A shear's blade carrier slides up and down between fixed steel ways, front and rear, at each end of the machine. Replaceable linings on the carrier take the wear.

- Seats: back to back on both faces of the plate, 50 mm wide and 267 long, with 18 mm of steel between them. A 7 mm felt goes at each end of a lining.
- Ways: 40 mm wide, 6.02 mm from the seat's floor; 0.02 mm of that is play.
- It must come off the plate for replacement.
- Grease comes out of the front way 12 mm above the lining's middle when the carrier is down. A 4 mm hole through the plate, at the middle, must take it on to the rear lining.
- Load: at most the whole cutting force, 6.1 kN, on one lining; 131 mm travel at up to 53 mm/s.
- Scale and dust are normal.
- 400 a year, one design for all four places.

The lining has to wear before the steel ways do, and run on grease at low speed. Tin bronze CuSn12 suits that. I mill it from flat bar and face both sides, because play of 0.02 mm depends on its thickness of 6 mm.

It is 40 mm wide like the way and 250 mm long, which leaves room for the felts. Pressure is low: 6,100 / 8,800 mm² = 0.7 MPa.

Two countersunk M6 x 16 screws sit 8 mm off the centre line. Each reaches 10.5 mm into 18 mm of plate, so two in line would collide. Turned back to back, the same part puts them 16 mm apart. Their heads lie 0.5 mm below the face, clear of the way as it wears.

A groove 144 mm long, with three cross grooves, passes the grease outlet when the carrier is down. A 3 mm hole in the middle feeds the other side. All grooves stop short of the edges and screws.

The part in CadQuery (millimetres):

```python
"""Slide liner."""

import cadquery as cq

CLEAR = {4: 4.5, 5: 5.5, 6: 6.6, 8: 9, 10: 11, 12: 13.5, 16: 17.5}
SINK = 2.24  # head of a countersunk screw, in diameters
WAY_W = 40
LINER_T = 6
LINER_L = 250
LINER_HOLES = (-95, 95)
LINER_STAGGER = 8  # front and rear screws miss each other
GREASE_D = 4
GREASE_DEPTH = 1
GREASE_GROOVES = [((0, -70), (0, 70)), *(((-12, y), (12, y)) for y in (-45, 0, 45))]

result = (
    cq.Workplane("XY")
    .box(WAY_W, LINER_L, LINER_T, centered=(True, True, False))
    .faces(">Z")
    .workplane(origin=(0, 0, 0))
    .pushPoints([(LINER_STAGGER, y) for y in LINER_HOLES])
    .cskHole(CLEAR[6], 6 * SINK + 1, 90)
)

for (x0, y0), (x1, y1) in GREASE_GROOVES:
    length = (x1 - x0) + (y1 - y0) + GREASE_D
    result = (
        result.pushPoints([((x0 + x1) / 2, (y0 + y1) / 2)])
        .slot2D(length, GREASE_D, 90 if x0 == x1 else 0)
        .cutBlind(-GREASE_DEPTH)
    )

result = result.pushPoints([(0, 0)]).hole(2 * (GREASE_D - 1) / 2)
```
